Leads enter the robot's rear forearm from the elbow, part at a coupling, and leave in a loop for the next joint. One piece should hold all three points still.

Datum: forearm axis above the elbow; x forward, y across, z up. It stands on two ledges at z = −30, with M4 threads at x = −24, y = ±22, in a recess open to y = ±34 and back to x = −87. It should also close that recess as far as the motor.

Grommets for 20 mm holes in 4 mm walls sit at (−24, 0), facing up, and at x = 74, y = 22, z = 12, facing forward. The coupling, 16 x 14 x 30 mm, starts at x = 20 on that second line. Its foot's two M3 screws stand at x = 26 and 44, y = 34.5.

The motor fills x = 31 to 109, y = ±20, up to z = −14, and its sockets, within y = ±8, up to −7. The hood's inside is at y = ±41.5. 300 a year.

Flat base, raised shelf and upright eye point three ways, and 300 pieces a year don't justify a mould. I sinter it from PA12 powder, lying flat; it won't chafe the leads.

The base is 4 mm thick, as its grommet asks, and runs from x = −84 to 24 and to y = ±32. It fills the recess with 2 to 3 mm to spare and stops 7 mm short of the motor.

From its front edge an arm rises on one side, 18 mm wide, and reaches forward above the motor, 6 mm clear of it. Under the coupling it is 13 mm deep, with a shelf out to y = 39 for the foot. Two 4 mm holes there take heat-set M3 inserts, since screws cut into nylon would wear out.

The arm ends in a 4 mm wall with the second grommet's hole and 4 mm of rim round it.

The part in OpenSCAD (millimetres):

```openscad
// Harness plate. Shuts the elbow's cable way and clamps the J3 loop; its arm carries the forearm's coupling and clamps the J4 loop.

$fn = 96;
eps = 0.01;

CLEAR_M4 = 4.5;

GROMMET_D = 20;
GUIDE_WALL = 4;
COUPLING_W = 16;
COUPLING_H = 14;
COUPLING_LENGTH = 30;
COUPLING_FOOT = 9;
COUPLING_HOLE_D = 4;  // for heat-set inserts
COUPLING_HOLE_DEPTH = 9;
COUPLING_HOLE_PITCH = 18;

HARNESS_X = -24;
HARNESS_SEAT = -30;
HARNESS_OUTLINE = [-84, 24, -32, 32, 4];  // x0, x1, y0, y1, corner radius
HARNESS_TAPS_Y = [-22, 22];
J4_LOOP_X = 74;  // where the J4 loop's fixed end is clamped
J4_LOOP_Y = 22;
J4_LOOP_Z = 12;

start = 20;  // where the forearm's coupling begins
y = J4_LOOP_Y;
z = J4_LOOP_Z;
top = HARNESS_SEAT + GUIDE_WALL;
wall = J4_LOOP_X - GUIDE_WALL;
seat = z - COUPLING_H / 2;
eye = GROMMET_D / 2 + 4;

arm_bottom = -8;
arm_r = 6;
arm_y0 = y - COUPLING_W / 2;
arm_y1 = HARNESS_OUTLINE[3];

module oblong(x0, x1, y0, y1, r) {
    translate([x0 + r, y0 + r])
        offset(r = r)
            square([x1 - x0 - 2 * r, y1 - y0 - 2 * r]);
}

// Side view of the arm (x, z)
module arm() {
    polygon([
        [start - 10, top],
        [HARNESS_OUTLINE[1], top],
        for (a = [180 : -3.75 : 90])
            [HARNESS_OUTLINE[1] + arm_r + arm_r * cos(a), arm_bottom - arm_r + arm_r * sin(a)],
        [J4_LOOP_X, arm_bottom],
        [J4_LOOP_X, z - eye],
        [start + COUPLING_LENGTH + 6, z - eye],
        [start + COUPLING_LENGTH, seat],
        [start, seat]
    ]);
}

// Cross section of the J4 loop's clamp wall (y, z)
module loop_wall() {
    hull() {
        translate([y, z]) circle(eye);
        translate([y - 6, -6]) circle(2);
        translate([y + 8, -6]) circle(2);
    }
}

difference() {
    union() {
        translate([0, 0, HARNESS_SEAT])
            linear_extrude(GUIDE_WALL)
                oblong(HARNESS_OUTLINE[0], HARNESS_OUTLINE[1], HARNESS_OUTLINE[2], HARNESS_OUTLINE[3], HARNESS_OUTLINE[4]);

        translate([0, arm_y1, 0])
            rotate([90, 0, 0])
                linear_extrude(arm_y1 - arm_y0)
                    arm();

        // coupling foot
        translate([start, y, seat - 8])
            cube([COUPLING_LENGTH, COUPLING_W / 2 + COUPLING_FOOT, 8]);

        translate([wall, 0, 0])
            rotate([90, 0, 90])
                linear_extrude(GUIDE_WALL)
                    loop_wall();
    }

    // grommets
    translate([wall - eps, y, z])
        rotate([0, 90, 0])
            cylinder(d = GROMMET_D, h = GUIDE_WALL + 2 * eps);
    translate([HARNESS_X, 0, HARNESS_SEAT - eps])
        cylinder(d = GROMMET_D, h = GUIDE_WALL + 2 * eps);

    // harness screws
    for (hole_y = HARNESS_TAPS_Y)
        translate([HARNESS_X, hole_y, HARNESS_SEAT - eps])
            cylinder(d = CLEAR_M4, h = GUIDE_WALL + 2 * eps);

    // coupling inserts
    for (side = [-1, 1])
        translate([
            start + COUPLING_LENGTH / 2 + side * COUPLING_HOLE_PITCH / 2,
            y + (COUPLING_W + COUPLING_FOOT) / 2,
            seat - COUPLING_HOLE_DEPTH
        ])
            cylinder(d = COUPLING_HOLE_D, h = COUPLING_HOLE_DEPTH + eps);
}
```
